Frame of a small four-wheel robot. Datum: floor, midway between the wheels; nose toward -y.
- Four drives, axles at y ±45.5, z 30. Bodies 23 x 12.4 mm, centred at y ±40.2, pass outward; their ears bear at x ±35.5, with M2 screws 28 mm apart. Each can twist with 0.147 N m.
- Front servo, upright: body 23 x 12.2 mm at y -65.6, screws 28 mm apart, output 5.3 mm from the body's middle and on the centre line.
- Two M3 posts at x ±28, y 55.5, standing at z 43.5.
- Line sensors near y -80; battery and boards of varied hole patterns behind the servo, 250 g in all.
- Plugs of 5.1 x 2.6 mm must pass at the tail.
- Wheels occupy x beyond ±44, from y ±15 to ±76. Ground clearance 15 mm or more.
- Indoor use; 3,000 a year.

One sheet can hold all four drives if its sides are bent down. I use 1.5 mm 5052-H32 aluminium, laser-cut and bent twice, with an inner radius of one thickness. It measures 74 mm over the flanges, clear of the wheels.

The flanges reach down to 19 mm above the floor only at the drives. Between them they are 7.7 mm deep, which saves weight and still stiffens the plate. Each window is 23.5 x 12.8 mm. The screw pattern leaves just 1.15 mm between window and hole, but a stalled drive loads each screw with only 0.147 N m / 28 mm = 5 N.

The servo window is shifted 5.3 mm sideways to centre the output. Three slots fan out toward the tail, so the outer pair takes spacings from 19 to 55 mm. The outer two are only 2.8 mm across, for M2.5 screws. The posts stand on a 3.2 mm cross slot, whose 10 mm notch passes the plugs.

CAD program (build123d, mm):

```python
"""Base plate."""

from math import cos, hypot, pi, radians, tan
from build123d import *

WHEEL_D = 60
AXLE_Y, AXLE_Z = 45.5, WHEEL_D / 2
BASE_TOP = 43.5
SERVO_PITCH = 28  # screw holes of a 9 g micro servo
M2_CLEAR, M3_CLEAR = 2.2, 3.2
BASE_T, BASE_HALF_W, BASE_HALF_L = 1.5, 37, 62
BEND_R = 1.5  # one thickness, the least that 5052-H32 bears
FLANGE_LOW, LOBE_LOW = 35.8, 19  # heights of the flange's edge between and under the motors
LOBE_FOOT, LOBE_R, LOBE_ROOT_R = 30.4, 6, 3
MOTOR_WINDOW = (23.5, 12.8)
NOSE_Y, NOSE_TIP_X, NOSE_ROOT_X, NOSE_KNEE_Y = -89.3, 22.6, 30, -70
NOSE_TIP_R, NOSE_KNEE_R = 2, 15
SLOT_W = 3
NOSE_SLOT_Y, NOSE_SLOT_END_Y, NOSE_SLOT_X, NOSE_SLOT_SWEEP, NOSE_SLOT_R = -82.4, -70.8, 19, 20, 1
NOSE_WINDOW, NOSE_WINDOW_Y = (23.5, 12.5), -65.6  # takes a 9 g micro servo, 23 x 12.2, with its output on the centre line
BOARD_HOLES = [(15, -43.7), (15, -20.5), (20, -13.5)]
FAN_FRONT_Y, FAN_REAR_Y, FAN_FRONT_PITCH, FAN_REAR_PITCH = -15.5, 32.3, 9.3, 27.5
TAIL_SLOT_L, TAIL_NOTCH_W, TAIL_NOTCH_Y = 61, 10, 48.2
POST_Y = 55.5
CASE_X = 5.3
LOBE_Y = AXLE_Y - CASE_X


def level(z):
    return Plane.XY.offset(z)


def both_sides(half):
    """The points of a symmetric outline, from those of its +x half."""
    return half + [(-x, y) for x, y in reversed(half)]


def corners_at(sketch, *points):
    """The sketch's corners that lie at these points or at their mirror images in x."""
    return [v for v in sketch.vertices() if any(hypot(abs(v.X) - x, v.Y - y) < 0.01 for x, y in points)]


def base_top_sketch():
    """The flat between the two bends, with the nose."""
    half_w = BASE_HALF_W - BASE_T - BEND_R
    tip, knee = (NOSE_TIP_X, NOSE_Y), (NOSE_ROOT_X, NOSE_KNEE_Y)
    sweep = radians(NOSE_SLOT_SWEEP)
    outer_end = NOSE_SLOT_X + (NOSE_SLOT_END_Y - NOSE_SLOT_Y) * tan(sweep)
    outer_knee, inner_knee = (NOSE_SLOT_X, NOSE_SLOT_Y), (NOSE_SLOT_X - SLOT_W * tan(pi / 4 - sweep / 2), NOSE_SLOT_Y + SLOT_W)
    with BuildSketch() as top:
        Polygon(*both_sides([tip, knee, (NOSE_ROOT_X, -BASE_HALF_L), (half_w, -BASE_HALF_L), (half_w, BASE_HALF_L)]), align=None)
        fillet(corners_at(top, tip), NOSE_TIP_R)
        fillet(corners_at(top, knee), NOSE_KNEE_R)
        # Nose slot with swept-back ends, for line sensors
        arm = [outer_knee, (outer_end, NOSE_SLOT_END_Y), (outer_end - SLOT_W / cos(sweep), NOSE_SLOT_END_Y), inner_knee]
        Polygon(*both_sides(arm), align=None, mode=Mode.SUBTRACT)
        fillet(corners_at(top, outer_knee, inner_knee), NOSE_SLOT_R)
        with Locations((-CASE_X, NOSE_WINDOW_Y)):
            Rectangle(*NOSE_WINDOW, mode=Mode.SUBTRACT)
            with GridLocations(SERVO_PITCH, 0, 2, 1):
                Circle(M2_CLEAR / 2, mode=Mode.SUBTRACT)
        with Locations(both_sides(BOARD_HOLES)):
            Circle(M3_CLEAR / 2, mode=Mode.SUBTRACT)
        # Three slots that fan out toward the tail
        for k in (-1, 0, 1):
            front, rear, w = k * FAN_FRONT_PITCH, k * FAN_REAR_PITCH, SLOT_W / 2
            Polygon((front - w, FAN_FRONT_Y), (front + w, FAN_FRONT_Y), (rear + w, FAN_REAR_Y), (rear - w, FAN_REAR_Y), align=None, mode=Mode.SUBTRACT)
        # Tail slot for the posts, with a notch for plugs
        with Locations((0, POST_Y)):
            Rectangle(TAIL_SLOT_L, M3_CLEAR, mode=Mode.SUBTRACT)
            Rectangle(TAIL_NOTCH_W, POST_Y - TAIL_NOTCH_Y, align=(Align.CENTER, Align.MAX), mode=Mode.SUBTRACT)
    return top.sketch


def flange_sketch():
    """One flange below its bend: along the chassis, and height above the floor."""
    root = (2 * LOBE_Y - BASE_HALF_L, FLANGE_LOW)
    feet = [(LOBE_Y - LOBE_FOOT / 2, LOBE_LOW), (LOBE_Y + LOBE_FOOT / 2, LOBE_LOW)]
    knee = (BASE_HALF_L, FLANGE_LOW)
    with BuildSketch() as flange:
        Polygon(*both_sides([root, *feet, knee, (BASE_HALF_L, BASE_TOP - BASE_T - BEND_R)]), align=None)
        fillet(corners_at(flange, *feet, knee), LOBE_R)
        fillet(corners_at(flange, root), LOBE_ROOT_R)
        with Locations(both_sides([(LOBE_Y, AXLE_Z)])):
            Rectangle(*MOTOR_WINDOW, mode=Mode.SUBTRACT)
            with GridLocations(SERVO_PITCH, 0, 2, 1):
                Circle(M2_CLEAR / 2, mode=Mode.SUBTRACT)
    return flange.sketch


top, flange = base_top_sketch(), flange_sketch()
outer_r = BEND_R + BASE_T
with BuildPart() as plate:
    with BuildSketch(Plane.YZ.offset(BASE_HALF_W - BASE_T)):
        add(flange)
    extrude(amount=BASE_T)
    with BuildSketch(Plane.XZ):
        with Locations((BASE_HALF_W - outer_r, BASE_TOP - outer_r)):
            Circle(outer_r)
            Circle(BEND_R, mode=Mode.SUBTRACT)
            Rectangle(outer_r, outer_r, align=Align.MIN, mode=Mode.INTERSECT)
    extrude(amount=BASE_HALF_L, both=True)
    mirror(about=Plane.YZ)
    with BuildSketch(level(BASE_TOP - BASE_T)):
        add(top)
    extrude(amount=BASE_T)

result = plate.part
```
